Beside each of a cargo drone's eight motors, three power leads cross a flat on the motor's pod, in the full wash of the rotors. They need a guide that stops them flapping and rubbing on each other: 8,000 a year. The leads, in soft silicone insulation, are 6 mm thick and 16 mm apart, and their middles run 10 mm above the flat. Two M3 threads in the flat lie 56 mm apart, on a line square to the leads and centred on the middle one. The guide must go on and come off while the leads stay connected. Rain, dust and warm cables are normal.

Since the leads stay connected, the guide has to drop over them like a comb. Three notches open toward the pod, 7 mm wide at the lead and slightly wider at the mouth, so they slip on and also leave the mould. They guide the leads with 0.5 mm a side and don't pinch them. So the leads can still tremble in the wash, and on square edges glass-filled nylon would chafe through the silicone. Each wall therefore meets its lead with one round of 2 mm radius across its whole thickness. The round ends at a slant on the wall's faces, since a radius flush with the outer face would leave the mould's core a knife edge there. The blunt corners that remain stand back from the lead, by about 0.2 mm on the inner face and 0.5 mm on the outer one.

The body is 65.6 mm long, 9.6 mm wide and 17 mm high, which leaves at least 2 mm of plastic over each notch. An M3 screw at each end goes through its full height into the pod. Between the screws it is hollow from below, with walls of about 2.2 mm, so that it cools evenly and doesn't sink.

At 8,000 a year a mould pays, and the core forms notches and hollow together, without slides. Glass-filled nylon stays stiff beside warm cables.

CAD program (CadQuery, mm):

```python
"""Lead clip. Z points away from the pod; Y is upright."""

import math
import cadquery as cq

DRAFT = 1
LEAST_DRAFT = 0.6
LEAD_D = 6
COMB_H, COMB_LEAD = 17, 10  # the clip for the motor's leads
CLIP_BOLT_Z = 28
LEAD_PITCH = 16
EDGE_R, EDGE_X = 2, 3.3  # the round on which a wall meets its lead: radius, and its middle from the clip's
CLEARANCE = {3: 3.4, 4: 4.5, 5: 5.5, 6: 6.6, 8: 9, 10: 11, 12: 13}


def slope(degrees):
    return math.tan(math.radians(degrees))


def boss(at, along, d, length, draft=DRAFT):
    """A rod that narrows by its draft."""
    rod = cq.Solid.makeCone(d / 2, d / 2 - length * slope(draft), length, cq.Vector(*at), cq.Vector(*along))
    return cq.Workplane(obj=rod)


def pin_hole(at, along, d, depth):
    """Moulded by a pin with draft; d is its size half way down."""
    return boss(at, along, d + depth * slope(LEAST_DRAFT), depth, LEAST_DRAFT)


def pad(size, radius, height, draft=DRAFT):
    """A block with round corners that narrows by its draft. Its first size lies along X."""
    outline = cq.Sketch().rect(*size).vertices().fillet(radius)
    return cq.Workplane("XY").placeSketch(outline).extrude(height, taper=draft)


def notch():
    """A lead's way through both walls, about its round end. The walls' rounded edges part toward the pod, so that the core draws."""
    depth, middle = COMB_LEAD + 1, LEAD_D / 2 + 0.5 + EDGE_R
    way = (
        cq.Workplane("XY")
        .box(10, 2 * middle, depth, centered=(True, True, False))
        .translate((0, 0, -depth))
    )
    for x in (EDGE_X, -EDGE_X):
        for y in (middle, -middle):
            way = way.cut(boss((x, y, 0), (0, 0, -1), 2 * EDGE_R, depth))

    # only at the walls, so that the hollow's ceiling stays whole
    inner, outer = 2.3, 5
    inner_y = middle - math.sqrt(EDGE_R**2 - (inner - EDGE_X) ** 2)
    outer_y = middle - math.sqrt(EDGE_R**2 - (outer - EDGE_X) ** 2)
    end = (
        cq.Workplane("XY")
        .moveTo(inner, 0)
        .lineTo(outer, 0)
        .lineTo(outer, outer_y)
        .threePointArc((EDGE_X, middle - EDGE_R), (inner, inner_y))
        .close()
        .revolve(180, (0, 0, 0), (1, 0, 0))
    )
    return way.union(end).union(end.mirror("YZ"))


clip = pad((9.6, 2 * CLIP_BOLT_Z + 9.6), 4.6, COMB_H)
clip = clip.cut(pad((5.2, 2 * CLIP_BOLT_Z - 9), 1, COMB_H - 2.2))
for k in (-1, 0, 1):
    clip = clip.cut(notch().translate((0, k * LEAD_PITCH, COMB_LEAD + 1)))
for s in (1, -1):
    clip = clip.cut(pin_hole((0, s * CLIP_BOLT_Z, 0), (0, 0, 1), CLEARANCE[3] + 0.1, COMB_H))

result = clip
```
